A robot's wrist hangs between two fork cheeks, and on one side it needs a journal for its ball bearing. The wrist is already in place then, so the part enters from outside through the cheek's 78 mm bearing bore. Heights are from the floor of its seat in the aluminium wrist. The seat is 60 mm across and 2 mm deep, with five M3 threads on a 51 mm circle and a 42 mm hole in the middle. The bearing is 60 × 78 × 10; its inner ring starts at 3.5 and is to be a press fit. A reducer's face turns at 14. A gear shaft, 39 mm across, turns inside. The wrist swings 235° in all, with up to about 500 N on the bearing. 600 a year.

Everything here is round and short of room, so the part is a turned ring, 13 mm long, which ends 1 mm below the turning reducer. Its 42 mm bore clears the gear shaft by 1.5 mm all round.

The lower end fits the wrist's 60 mm seat, which takes the radial load directly; 500 N gives under 10 MPa on the aluminium. A 64 mm collar then sets the bearing's height at 3.5 mm. The collar stays 0.3 mm clear of the wrist, so the ring seats on one face only and can't rock.

The upper end is ground to k5 for the press fit. Five M3 screws go down through the 9 mm wall. Their heads lie in 6 mm counterbores with 1.5 mm of metal on either side. That thin wall, under a pressed bearing, is why I choose heat-treated 42CrMo4 tube. It gets a film of oil.

CAD program (CadQuery, mm):

```python
"""Trunnion. Z runs outward along the wrist's swing axis from the middle of the fork; the floor of the wrist's seat is at z = 56."""

import cadquery as cq

PLAY = 0.04
EDGE = 0.4
BEARING_FIT = 0.02
NIP = 0.3
CLEAR = {3: 3.4, 4: 4.5, 5: 5.5, 6: 6.6, 8: 9, 10: 11, 12: 13.5, 14: 15.5}
EAR_OUT = 58
PIVOT_BEARING = (60, 78, 10)
EAR_BORE = 42
EAR_SEAT = 56

TOP = 69
FLANGE = (EAR_OUT + NIP, 59.5, 64 / 2)  # bottom, top, radius
spigot = (60 - PLAY) / 2
journal = (PIVOT_BEARING[0] + BEARING_FIT / 2) / 2
bore = EAR_BORE / 2

# Half section (radius, z), each outer edge broken
piece = (
    cq.Workplane("XZ")
    .polyline([
        (bore + EDGE, EAR_SEAT),
        (spigot - EDGE, EAR_SEAT),
        (spigot, EAR_SEAT + EDGE),
        (spigot, FLANGE[0]),
        (FLANGE[2] - EDGE, FLANGE[0]),
        (FLANGE[2], FLANGE[0] + EDGE),
        (FLANGE[2], FLANGE[1] - EDGE),
        (FLANGE[2] - EDGE, FLANGE[1]),
        (journal, FLANGE[1]),
        (journal, TOP - EDGE),
        (journal - EDGE, TOP),
        (bore + EDGE, TOP),
        (bore, TOP - EDGE),
        (bore, EAR_SEAT + EDGE),
    ])
    .close()
    .revolve(360, (0, 0, 0), (0, 1, 0))
)

# Screws, their heads sunk to 9.5 above the seat
piece = (
    piece.faces(">Z")
    .workplane(origin=(0, 0, TOP))
    .polarArray(51 / 2, 90, 360, 5)
    .cboreHole(CLEAR[3], 6, TOP - (EAR_SEAT + 9.5))
)

result = piece
```
